A chain tensioner is clamped in an upright slot of a steel plate by an M12 screw from the front. Behind the plate that screw needs a nut which can also be drawn upward to tighten the chain.

- Datum: the M12 axis and the plate's rear face.
- The axis moves from 6 mm below its drawn place to 30 above. The screw reaches 21.5 mm behind the plate.
- An M8 x 50 draw screw hangs through a flange above, 14 mm to the right of the axis and 24 behind the plate. The flange's underside is 50.7 mm above the drawn place.
- A motor flange begins 14 mm to the left.
- The chain pushes across the M12 screw with up to 5.6 kN; the clamped joint holds that. The draw screw is only finger-tight.
- The nut can't be held with a spanner. 12 a year.

I make the nut from 31.75 mm square S235 bar, sawn 36 mm long, with two tapped holes that cross without meeting. The M12 goes straight through from the plate's side and catches all 21.5 mm of its screw. The M8 runs upright beside it, with 4 mm of steel between the two.

The draw screw also keeps the block from turning while the M12 is tightened, so no second spanner is needed.

The bar's size follows from the room. At the top of the slot only 20.7 mm remain between axis and flange, and the block takes 15.9. Its depth leaves almost 4 mm of wall behind the M8. To the left it ends 12 mm from the axis, clear of the motor; to the right it reaches 24 mm, round the draw screw. It is deburred and zinc-plated.

The part in FreeCAD (millimetres):

```python
"""Tension block. The nut of the tensioner's bolt, which lies along z. The draw screw lifts it, finger-tight, before that bolt clamps it. The plate's rear face is z = 15.875, half the bar's width from the origin, and y is upright."""

import FreeCAD as App
import Part
from FreeCAD import Vector

BACK = Vector(0, 1, 0)
UP = Vector(0, 0, 1)
SLIDER_BAR, SLIDER_X, DRAW_SCREW = dict(w=31.75, h=31.75), (-12, 24), (14, -24)


def holes(shape, d, depth, face, points):
    """Holes into the face that looks that way."""
    return shape.cut([Part.makeCylinder(d / 2, depth, p, -face) for p in points])


side, (x, out) = SLIDER_BAR["w"], DRAW_SCREW
slider = Part.makeBox(
    SLIDER_X[1] - SLIDER_X[0], side, SLIDER_BAR["h"],
    Vector(SLIDER_X[0], -side / 2, -SLIDER_BAR["h"] / 2),
)
slider = holes(slider, 12, side, UP, [Vector(0, 0, side / 2)])
slider = holes(slider, 8, side, BACK, [Vector(x, side / 2, out + side / 2)])

result = slider
Part.show(result)
```
